- Joins a camera robot's forearm to the bearing on which it rolls.
- Datum: front face of the bearing's inner ring, on the roll axis, forward positive.
- The ring has an 80 mm bore and ten M5 threads on 97 mm. The fixed outer ring begins at 118 mm diameter, and the fixed housing's rim, 184 mm across, stands at +6 mm.
- The forearm's rear face lies at +30 mm. It has a 118 mm recess 5 mm deep, eight holes for M8 on 148 mm, and a 6 mm pin hole 74 mm below the axis, midway between two of them.
- A 53 mm tube and a wiring harness pass through the middle.
- A 6 mm setting blade must find the roll zero at the top of the housing's rim.
- Bending up to 1,000 N·m, torque 60 N·m.
- Indoors; 100 a year.

Every interface is round and on one axis, so this is a turned part. I choose 6061-T6, because the elbow drive has to lift it.

At the back a spigot 4 mm long enters the ring's 80 mm bore. In front of the bearing the body is only 114 mm across, so it clears the fixed outer ring. It then widens to 176 mm, 3 mm in front of the housing's rim. A 118 mm pilot, 4 mm high, centres the forearm.

At 1,000 N·m the most loaded M8 carries about 4 × 1,000 / (8 × 0.148) = 3.4 kN. Aluminium threads 21 mm deep hold that easily. The M5 heads are sunk so that 20 mm of metal lies under them. The most loaded M5 carries more than the M8, about 4 × 1,000 / (10 × 0.097) = 4.1 kN. In class 8.8, tightened to 6 N·m, each clamps with about 7 kN, so the joint stays shut.

The 76 mm bore leaves 11.5 mm round the tube for wiring. A 6 mm keyway in the back of the rim takes the setting blade, and a reamed hole takes the forearm's pin.

CAD program (FreeCAD, mm):

```python
"""Roll flange. Z points forward on the roll axis and Y up; Z = 0 lies 8 mm in front of the brief's datum."""

import math
import FreeCAD as App
import Part
from FreeCAD import Vector


def polar(r, angle, u=0, v=0):
    return u + r * math.cos(math.radians(angle)), v + r * math.sin(math.radians(angle))


def bolt_circle(pcd, count):
    return [polar(pcd / 2, 180 / count + 360 * k / count) for k in range(count)]


def zero_mark(level, r, depth=4):
    """A keyway in a rim of radius r. At the zero of an axis, a gauge blade drops into the two that face each other"""
    w, inner, outer = MARK_W / 2, r - 2, r + 2
    a, b = Vector(-w, inner, level), Vector(w, inner, level)
    c, d = Vector(w, outer, level), Vector(-w, outer, level)
    outline = Part.Wire([
        Part.Arc(a, Vector(0, inner - w, level), b).toShape(),
        Part.LineSegment(b, c).toShape(),
        Part.LineSegment(c, d).toShape(),
        Part.LineSegment(d, a).toShape(),
    ])
    return Part.Face(outline).extrude(Vector(0, 0, depth))


PLAY = 0.04
LEAD_IN = 0.5
CLEAR = {2.5: 2.9, 3: 3.4, 4: 4.5, 5: 5.5, 6: 6.6, 8: 9, 10: 11, 12: 13.5, 16: 18}
MARK_W = 6
ROLL_BEARING_BORE, ROLL_BEARING_WIDTH = 80, 22
ROLL_INNER_PCD = 97
ROLL_SCREW_COUNT = 10
ROLL_SEAT_X = 210
ROLL_X = 240
ROLL_BORE = 76
ROLL_INNER_SCREWS = bolt_circle(ROLL_INNER_PCD, ROLL_SCREW_COUNT)
ROLL_SCREW_GRIP = 20
ROLL_PILOT = 118
ROLL_FACE, ROLL_SPIGOT_R = ROLL_SEAT_X + ROLL_BEARING_WIDTH - ROLL_X, (ROLL_BEARING_BORE - PLAY) / 2
ROLL_FLANGE_PROFILE = [(ROLL_BORE / 2, ROLL_FACE - 4), (ROLL_SPIGOT_R, ROLL_FACE - 4), (ROLL_SPIGOT_R, ROLL_FACE), (57, ROLL_FACE), (57, 1), (88, 1), (88, 17), (84, 22),
                       ((ROLL_PILOT - PLAY) / 2, 22), ((ROLL_PILOT - PLAY) / 2, 26), (ROLL_BORE / 2 + 3, 26), (ROLL_BORE / 2, 20)]
EXTENSION_SCREWS = bolt_circle(148, 8)
EXTENSION_PIN = (0, -74)


def revolved(profile):
    """A round body from a profile of radius and level."""
    points = [Vector(r, 0, level) for r, level in profile]
    section = Part.Face(Part.makePolygon(points + points[:1]))
    return section.revolve(Vector(0, 0, 0), Vector(0, 0, 1), 360)


def chamfered(profile, size=LEAD_IN):
    """A counter-clockwise profile with each square outside corner broken."""
    out = []
    for before, corner, after in zip(profile[-1:] + profile, profile, profile[1:] + profile[:1]):
        p = Vector(corner[0], corner[1], 0)
        a, b = p - Vector(before[0], before[1], 0), Vector(after[0], after[1], 0) - p
        shortest = min(a.Length, b.Length)
        a.normalize()
        b.normalize()
        if a.cross(b).z > 0.99 and shortest > 2.2 * size:
            start, end = p - a * size, p + b * size
            out += [(start.x, start.y), (end.x, end.y)]
        else:
            out.append(corner)
    return out


def holes(top, spots, d, depth):
    return [Part.makeCylinder(d / 2, depth, Vector(u, v, top - depth)) for u, v in spots]


piece = revolved(chamfered(ROLL_FLANGE_PROFILE))

# bearing screw heads
piece = piece.cut(holes(26, ROLL_INNER_SCREWS, 10, 26 - ROLL_FACE - ROLL_SCREW_GRIP))
# bearing screws
piece = piece.cut(holes(ROLL_FACE + ROLL_SCREW_GRIP, ROLL_INNER_SCREWS, CLEAR[5], ROLL_SCREW_GRIP))
# extension screws, tapped through
piece = piece.cut(holes(22, EXTENSION_SCREWS, 8, 21))
# extension pin, reamed
piece = piece.cut(holes(22, [EXTENSION_PIN], 6, 10))
piece = piece.cut(zero_mark(1, 88))

result = piece.removeSplitter()
Part.show(result)
```
